This piece closes the top of a small drone's centre frame and carries its scanner. Origin at the drone's centre, x right, y forward.

Requirements:
- Clamp four arm roots, 10 mm thick, against a matching plate below. M3 bolts at (±53, ±25) and (±31.4, ±49.5).
- Each arm brings a 2.6 N m bending moment at full thrust, as a couple between the two plates.
- Pass four M3 bolts of the controller stack, 30.5 x 30.5 mm about the centre.
- Carry four rubber mounts, M3 from below, at (±38, 68) and (±38, 100). They bear 0.4 kg, which weighs almost wholly on the front pair; allow for 100 m/s² in a hard contact.
- Every gram counts.
- Damp air; leads run close over it. 20 a year.

All the interfaces lie in one plane, so this is a flat lattice, laser-cut from 1.5 mm 7075-T6. Bars 8 mm wide form a belt through the arm bolts, with two spokes to each corner of the controller stack and a square round it.

The arm's couple acts over about 11 mm, so it puts some 230 N into the plate. Even through one bar at a bolt hole, (8 - 3.2) x 1.5 = 7.2 mm², that is only 32 MPa.

The mounts set the thickness. Two prongs run forward to them. In a hard contact each front mount takes 0.4 x 100 / 2 = 20 N. At the rear mount's hole, 32 mm behind, about 9 mm of net width remains: 20 x 32 / (9 x 1.5² / 6) = 190 MPa, against a yield of about 500. The prongs therefore widen toward the belt. Inside corners are rounded to 1.6 mm.

The laser leaves sharp edges, which would chafe the leads close over the plate, and bare 7075 corrodes in damp air. All edges, those of the holes too, are therefore broken by about 0.3 mm by hand, and the plate is then black anodised and sealed. The broken edges take 5 to 6% from the two sections above, which brings their stresses to about 34 and 200 MPa, still far below yield.

The part in CadQuery (millimetres):

```python
"""Upper plate. After cutting, all edges are broken by 0.3, those of the holes too; then black anodised and sealed."""

import math
import cadquery as cq

QUADRANTS = [(1, 1), (1, -1), (-1, -1), (-1, 1)]  # front right, rear right, rear left, front left
MOTOR_X, MOTOR_Y = 170, 150
M3_CLEAR = 3.2  # plates
CORNER_R = 1.6  # inside corners of the plates
ARM_ANGLE = math.degrees(math.atan2(MOTOR_Y, MOTOR_X))
PLATE_T = 1.5
PLATE_BAR = 8
PLATE_WAIST = 42
STACK_PITCH = 30.5  # controller stack, 30.5 x 30.5 M3
ARM_BOLT = (53, 25)
DAMPERS = [(38, 68), (38, 100)]


def polar(radius, angle, centre=(0, 0)):
    return centre[0] + radius * math.cos(math.radians(angle)), centre[1] + radius * math.sin(math.radians(angle))


def on_arm(u, v=0):
    """A place on the front right arm."""
    return polar(v, ARM_ANGLE + 90, polar(u, ARM_ANGLE))


def arm_place(x, y):
    """u and v of a place on the front right arm."""
    return polar(math.hypot(x, y), math.degrees(math.atan2(y, x)) - ARM_ANGLE)


def four(x, y):
    return [(sx * x, sy * y) for sx, sy in QUADRANTS]


def both_sides(places):
    return [(side * x, y) for x, y in places for side in (1, -1)]


def link(a, b, width, thickness):
    """A strip with round ends from a to b, its top at z = 0."""
    angle = math.degrees(math.atan2(b[1] - a[1], b[0] - a[0]))
    return (
        cq.Workplane("XY")
        .pushPoints([((a[0] + b[0]) / 2, (a[1] + b[1]) / 2)])
        .slot2D(math.dist(a, b) + width, width, angle)
        .extrude(-thickness)
    )


STACK_HOLES = four(STACK_PITCH / 2, STACK_PITCH / 2)
ROOT_BOLTS = [(u, side * v) for u, v in [arm_place(*ARM_BOLT)] for side in (1, -1)]  # alike on both sides, so that one arm serves all four corners
PAN_SCREW = on_arm(*ROOT_BOLTS[1])
CLAMP_HOLES = [*STACK_HOLES, *four(*ARM_BOLT), *four(*PAN_SCREW)]


def rounded(wire, radius=CORNER_R):
    """A window with its corners rounded; with a negative radius, an outline with its inside corners rounded."""
    for distance in (-radius, radius):
        wire = cq.Face.makeFromWires(wire, []).outerWire().offset2D(distance, "arc")[0]
    return wire


def lattice(bars, width, diameter, places, thickness):
    """A flat piece, alike on both sides: bars from hole to hole."""
    plan = cq.Workplane("XY")
    for run in bars:
        for a, b in zip(run, run[1:]):
            for side in (1, -1):
                plan = plan.union(link((side * a[0], a[1]), (side * b[0], b[1]), width, thickness))
    face = plan.faces(">Z").val()
    return (
        cq.Workplane("XY")
        .add(rounded(face.outerWire(), -CORNER_R))
        .add([rounded(window) for window in face.innerWires()])
        .toPending()
        .pushPoints(places)
        .circle(diameter / 2)
        .extrude(thickness)
    )


def centre_bars():
    """A belt through the arms' bolts, and two spokes from each corner of the stack."""
    half = [
        [(0, PAN_SCREW[1]), PAN_SCREW, ARM_BOLT, (PLATE_WAIST, 13), (PLATE_WAIST, 0)],
        [ARM_BOLT, STACK_HOLES[0], PAN_SCREW],
        [(0, STACK_PITCH / 2), STACK_HOLES[0], (STACK_PITCH / 2, 0)],
    ]
    return [[(x, side * y) for x, y in run] for run in half for side in (1, -1)]


def make_upper_plate():
    nose = [PAN_SCREW, DAMPERS[1], (DAMPERS[1][0], PAN_SCREW[1] - 7)]
    return lattice([*centre_bars(), nose], PLATE_BAR, M3_CLEAR, [*CLAMP_HOLES, *both_sides(DAMPERS)], PLATE_T)


result = make_upper_plate()
```
